- Steadies the tail of a thin rod that carries a joint's angle to an encoder chip. The rod's end holds a magnet, so it must stay central and must never seize.
- Rod: stainless, 7.85 mm at the journal, turning at up to 120 degrees a second and back.
- Housing: a 14 mm hole in a metal wall at least 6 mm thick.
- Datum, the wall's outer face: the rod ends 3 mm beyond it and a circuit board lies 6 mm beyond it. The journal reaches 11 mm inward.
- Sideways play: no more than 0.15 mm when cold.
- The motor alongside may warm it by 50 K. No oil near the board.
- 100 a year.

No oil is allowed, so the bush has to run dry on stainless steel. Acetal does that, is non-magnetic beside the encoder, and turns easily from rod.

The body is 14.04 mm across for a light press in the 14 mm hole, and 5 mm long, so it stays within the 6 mm wall. A rim 17 mm across and 1 mm thick stops it at the outer face, leaving 5 mm to the board.

The bore is reamed to 8 mm. Pressing can close it by the 0.04 mm of interference, which leaves 8.00 − 0.04 − 7.85 = 0.11 mm of play. Warming by 50 K thickens the two 3 mm walls by about 6 × 0.00011 × 50 = 0.03 mm, so the rod still turns freely. A chamfer at the inner end starts it straight in the hole.

The model, in FreeCAD:

```python
"""Rod bush."""

import FreeCAD as App
import Part
from FreeCAD import Vector

LEAD_IN, FIT = 0.5, 0.04  # the chamfer; how much wider the body is than its hole, for the press
ROD_D = 8
BUSH_D, BUSH_L, BUSH_RIM = 14, 5, (17, 1)


def section(points):
    """A half section (radius, z), to revolve about z."""
    corners = [Vector(r, 0, z) for r, z in points]
    return Part.Face(Part.makePolygon(corners + corners[:1]))


def bush_profile():
    r, (rim, thick) = (BUSH_D + FIT) / 2, BUSH_RIM
    return [(r - LEAD_IN, -BUSH_L), (r, LEAD_IN - BUSH_L), (r, 0), (rim / 2, 0), (rim / 2, thick)]


half = section([*bush_profile(), (ROD_D / 2, BUSH_RIM[1]), (ROD_D / 2, -BUSH_L)])
bush = half.revolve(Vector(0, 0, 0), Vector(0, 0, 1), 360)

result = bush
Part.show(result)
```
